A servo motor's own pinion drives this wheel, the first in the train. It sits on a slightly longer splined stub and must never slip on it.

Stub, from its shoulder: 12 teeth of module 0.4 (shift +0.4), turned down to 5.0 mm, 1.4 mm long. It is hollow: its 3.00 mm bore turns on a 2.96 mm spindle and must stay free.
Motor pinion: 13 teeth, module 0.3, shift +0.4, 20° pressure angle, centre distance 9.0 mm, teeth from 0 to 3.3 mm. Required ratio: 3.6.
Close neighbours: a wheel face 0.4 mm on the other side of the shoulder, and a bush flange at 1.55 mm that reaches to within 6.9 mm of our axis. The whole gear can drift 0.15 mm toward that flange.

At stall it carries 0.16 N m; running free it makes 4,230 rpm, greased, up to 70 °C. Annual need: 1,500.

Thirteen teeth at a ratio of 3.6 call for 47, and the 9.0 mm centre distance then fixes the shift at -0.4. The wheel is 14.5 mm across, so its teeth pass over the bush's flange. At 1.1 mm thick it stays 0.45 mm from the flange, or 0.3 mm when the gear has drifted.

The load is small: 0.16 N m / 7.05 mm = 23 N on a tooth. Toughened 42CrMo4 carries that without case-hardening. This matters for the fit, because the broached opening keeps its shape and needs no grinding. In 1.1 mm there would hardly be room for a ground centring bore and a spline side by side.

So the opening is one plain set of 12 internal teeth through the full thickness. It is 0.025 mm smaller than the stub across the tips and tight on the flanks as well. The press fit centres and holds the wheel, and the teeth take the torque. It also closes the stub's bore by about 0.015 mm, which leaves 0.025 mm of the 0.04 mm play on the spindle, so the fit must not be made tighter. The blank is turned, broached and hobbed.

CAD program (build123d, mm):

```python
"""First wheel."""

import math
from collections import namedtuple
from build123d import *

LEAD_IN = 0.3
Gear = namedtuple("Gear", "module teeth shift backlash", defaults=[0.02])
PINIONS = [Gear(0.3, 13, 0.4), Gear(0.4, 12, 0.4), Gear(0.4, 11, 0.4), Gear(0.6, 11, 0.4, 0.015), Gear(0.8, 15, 0.25, 0.015)]  # motor, gears 1 to 4
WHEELS = [None, Gear(0.3, 47, -0.4), Gear(0.4, 35, -0.4), Gear(0.4, 36, -0.4), Gear(0.6, 38, -0.4, 0.015), Gear(0.8, 32, 0, 0.01)]  # gears 1 to 4, output
PRESSURE_ANGLE, ROOT_ROUND = 20, 0.3
WHEEL_T = [None, 1.1, 1.6, 2.3, 3.2, 5.3]
STUB_D = [None, 5, 4.7, 6.9, 12.6]  # each pinion's teeth, turned down, are the spline that drives its wheel
SPIGOTS, SPLINE_PLAY = {2: (5, 0.7), 3: (7.5, 1), 4: (13.2, 1.4)}, 0.1  # diameter, length: a hardened wheel is pressed on this ground step, the soft one on the spline
STUB_PRESS = [None, 0.025, 0.025, 0.03, 0.04]
STUB_BREAK, STUB_ROOT = 0.15, 0.5  # the wheel's ribs stay STUB_ROOT modules off the pinion's root


def polar(centre, distance, angle):
    return centre[0] + distance * math.cos(math.radians(angle)), centre[1] + distance * math.sin(math.radians(angle))


def tip_d(gear):
    return gear.module * (gear.teeth + 2 + 2 * gear.shift)


def root_d(gear):
    return gear.module * (gear.teeth - 2.5 + 2 * gear.shift)


def stub_minor_d(k):
    return root_d(PINIONS[k]) + 2 * STUB_ROOT * PINIONS[k].module


def half_section(*points):
    """A profile of (radius, z) points, to revolve about Z."""
    with BuildSketch(Plane.XZ) as section:
        Polygon(*points, align=None)
    return section.sketch


def toothed(gear, outside=None, root=None, play=0):
    """Involute teeth, the first on +X; outside and root cut them down to a spline."""
    module, teeth, shift, backlash = gear
    pressure = math.radians(PRESSURE_ANGLE)
    base, top, foot = module * teeth / 2 * math.cos(pressure), (outside or tip_d(gear)) / 2, (root or root_d(gear)) / 2
    thickness = module * (math.pi / 2 + 2 * shift * math.tan(pressure)) - backlash - play
    involute = lambda angle: math.tan(angle) - angle
    half = lambda r: math.degrees(thickness / (module * teeth) + involute(pressure) - involute(math.acos(min(1, base / r))))
    start = foot if root else max(base, foot + ROOT_ROUND * module)
    radii = (start, (start + top) / 2, top)
    with BuildSketch() as outline:
        with BuildLine():
            for k in range(teeth):
                middle = 360 * k / teeth
                rising, falling = ([polar((0, 0), r, middle + way * half(r)) for r in radii] for way in (-1, 1))
                ThreePointArc(*rising)
                ThreePointArc(rising[2], polar((0, 0), top, middle), falling[2])
                ThreePointArc(*falling[::-1])
                ThreePointArc(falling[0], polar((0, 0), foot, middle + 180 / teeth), polar((0, 0), start, middle + 360 / teeth - half(start)))
        make_face()
    return outline.sketch


def seat(d, deep, mouth=LEAD_IN):
    """Cutter for a bore with a lead-in that runs down from z = 0."""
    with BuildPart() as hole:
        revolve(half_section((0, 0), (d / 2 + mouth, 0), (d / 2, -mouth), (d / 2, -deep), (0, -deep)), Axis.Z)
    return hole.part


def stub_socket(k):
    over = SPLINE_PLAY if k in SPIGOTS else -STUB_PRESS[k]
    return toothed(PINIONS[k], STUB_D[k] + over, stub_minor_d(k), -over / 2)


k = 1

with BuildPart() as blank:
    extrude(toothed(WHEELS[k]), WHEEL_T[k])
    extrude(stub_socket(k), WHEEL_T[k], mode=Mode.SUBTRACT)
    if k in SPIGOTS:
        d, length = SPIGOTS[k]
        add(seat(d - STUB_PRESS[k], length + STUB_BREAK, STUB_BREAK), rotation=(180, 0, 0), mode=Mode.SUBTRACT)

result = blank.part
```
